A camera cradle on an underwater vehicle turns through 180 degrees. This part carries it and takes the drive through the wall of an oil-filled gear case.

Positions along the axis, from the inner bearing's shoulder, outward positive:
- Bearings 12 x 21 x 5 mm: one ends at 0, the other begins at 14.
- A bronze worm wheel, 8 mm wide, is centred at 5.5; bore 14 mm with a 5 mm DIN 6885 keyway. Retaining compound keeps it in that place.
- Two 12 mm lip seals, from 20 to 26.
- The cradle's recess, 9 mm wide, spans 30.5 to 37. The cradle must seat on its floor.
- The case's blind end is at -9. An angle sensor behind it reads a 6 x 3 mm magnet.
- Torque 4 N m, peak 8. The loaded cradle weighs 4 kg with its filter; its weight acts at 74, doubled in a snatch.
- Oil inside, sea water outside. 20 a year.

One end runs in sea water under lip seals, so the shaft is turned from 316. A 14 mm middle between two 12 mm ends gives the wheel its seat and both bearings their shoulders. The bearing seats are 12.01 mm for a light press; from there outward the shaft is 11.96 mm, so the bearing slides on.

A 5 x 12 mm keyseat, 3 mm deep, drives the wheel. At 8 N m the key pushes with 1140 N. The wheel covers 6 mm of its straight flank, 2.5 mm high: 76 MPa.

Two milled flats, 8.95 mm apart, turn the cradle. They are 6.8 mm long for a 6.5 mm recess, so their shoulders stay clear and the cradle seats on the shaft's end alone. An M5 thread there pulls it home.

The doubled weight, 78 N at 57.5 mm from the outer bearing's middle, bends the shaft with 4.5 N m, or 27 MPa there, and about as much at the flats. The inner end has a pocket for the magnet and stops 0.5 mm short of the case.

The part in CadQuery (millimetres):

```python
"""Tilt shaft. z runs outward along its axis; the inner bearing's shoulder is at z = -23."""

import cadquery as cq

SIDES = (1, -1)
COARSE = {3: 0.5, 4: 0.7, 5: 0.8, 6: 1, 8: 1.25}
PRESS = 0.01
SLIP = 0.05
CASE_LEFT = -36
WHEEL_SEAT = 14
JOURNAL_LEFT = -23
JOURNAL_RIGHT = -9
CRADLE_BACK = 7.5
TANG = (9, 6.5)

WHEEL_ROOM_X = (JOURNAL_LEFT + JOURNAL_RIGHT) / 2
SHAFT_FROM, SHAFT_TO, KEY = CASE_LEFT + 4.5, CRADLE_BACK + TANG[1], (5, 12)
KEY_FLOOR = WHEEL_SEAT / 2 - 3
FLATS_L = TANG[1] + 0.3  # the flats' shoulders stand clear of the cradle, which seats on the shaft's end alone

seat, run, hub = (12 + PRESS) / 2, (12 - 0.04) / 2, (WHEEL_SEAT - 0.03) / 2

shaft = (
    cq.Workplane("XZ")
    .polyline([
        (0, SHAFT_FROM),
        (seat - 0.5, SHAFT_FROM),
        (seat, SHAFT_FROM + 0.5),
        (seat, JOURNAL_LEFT),
        (hub - 0.3, JOURNAL_LEFT),
        (hub, JOURNAL_LEFT + 0.3),
        (hub, JOURNAL_RIGHT - 0.3),
        (hub - 0.3, JOURNAL_RIGHT),
        (seat, JOURNAL_RIGHT),
        (seat, JOURNAL_RIGHT + 5.5),
        (run, JOURNAL_RIGHT + 6),
        (run, SHAFT_TO - 0.5),
        (run - 0.5, SHAFT_TO),
        (0, SHAFT_TO),
    ])
    .close()
    .revolve(360, (0, 0, 0), (0, 1, 0))
)

flats = (
    cq.Workplane("XY", origin=(0, 0, SHAFT_TO))
    .pushPoints([(s * (TANG[0] - SLIP + 10) / 2, 0) for s in SIDES])
    .box(10, 20, 2 * FLATS_L)
)
keyway = (
    cq.Workplane(cq.Plane((KEY_FLOOR, 0, WHEEL_ROOM_X), (0, 0, 1), (1, 0, 0)))
    .slot2D(KEY[1], KEY[0])
    .extrude(5)
)

result = (
    shaft.cut(flats)
    .cut(keyway)
    .faces("<Z").workplane(origin=(0, 0, 0)).hole(6.1, 3)
    # M5 tapped 14 deep, and the drill under the tap
    .faces(">Z").workplane(origin=(0, 0, 0)).hole(5, 14)
    .faces(">Z").workplane(origin=(0, 0, 0)).hole(5 - COARSE[5], 14 + 2 * COARSE[5])
)
```
